To keep a drone's compass away from heavy currents, it is carried inside the lower end of a tubular leg with a 17 mm bore, and this piece must fix its height and its heading there. The compass is a potted block, 6 x 12 mm and 16 mm long, with two bevelled corners on one short side and its lead leaving upward. A plug in the leg ends 1 mm below the piece's foot, and an M3 brass screw comes in through the leg's wall 7 mm above that foot, square to the block's broad faces; seen from the screw's head, with the leg upright, the block's bevelled side is on the right. Nothing magnetic may be used; the leg sees landing shocks and damp, and we build 500 a year.

Five hundred small pieces with a keyed pocket do not justify a mould, so I print this in PA12 powder, which is tough and not magnetic.

It is a 16.6 mm cylinder, 30 mm long, with 0.2 mm of play all round in the leg. Chamfers of 0.8 mm at both ends help it slide in.

The pocket opens upward for the lead. It is 16 mm deep and 0.2 mm larger than the block each way, with the same bevelled corners, so the compass fits in one heading only. The pocket alone does not hold it down: it has 0.1 mm of play on each side and no lid, and a hard landing can throw the compass up and out. So I glue it in with two-part epoxy, which fills that play, after the insert is set and before the holder goes into the leg. A failed compass is then replaced together with its holder.

Height and heading come from one screw. A 4 mm cross hole, 7 mm above the foot, takes a brass M3 insert, and the screw through the leg then stops the holder from sliding or turning. The hole ends 5 mm below the pocket's floor, so the screw never reaches the compass.

The part in build123d (millimetres):

```python
"""Compass holder."""

from build123d import *

COMPASS_SIZE = (6, 12)
COMPASS_L = 16
HOLDER_D = 16.6
HOLDER_L = 30
HOLDER_SCREW = 7
HOLDER_INSERT = 4
UP = (Align.CENTER, Align.CENTER, Align.MIN)


def rod(d, start, end, d_end=None):
    """A cylinder, or a cone, between two points."""
    way = Vector(end) - Vector(start)
    base = Plane(start, z_dir=way)
    return Solid.make_cone(d / 2, d_end / 2, way.length, base) if d_end else Solid.make_cylinder(d / 2, way.length, base)


def keyed_outline(size, grow=0):
    """The compass's outline, or its pocket's when grown; the two bevelled corners at -y let it in one way only."""
    with BuildSketch() as plan:
        Rectangle(size[0] + grow, size[1] + grow)
        chamfer(plan.vertices().group_by(Axis.Y)[0], min(size) * 0.3 + grow * 0.3)
    return plan.sketch


with BuildPart() as holder:
    Cylinder(HOLDER_D / 2, HOLDER_L, align=UP)
    chamfer(holder.edges().filter_by(GeomType.CIRCLE), 0.8)
    extrude(Pos(0, 0, HOLDER_L) * keyed_outline(COMPASS_SIZE, 0.2), -COMPASS_L, mode=Mode.SUBTRACT)  # the compass is glued in with epoxy
    add(rod(HOLDER_INSERT, (-HOLDER_D, 0, HOLDER_SCREW), (0, 0, HOLDER_SCREW)), mode=Mode.SUBTRACT)

result = holder.part
```
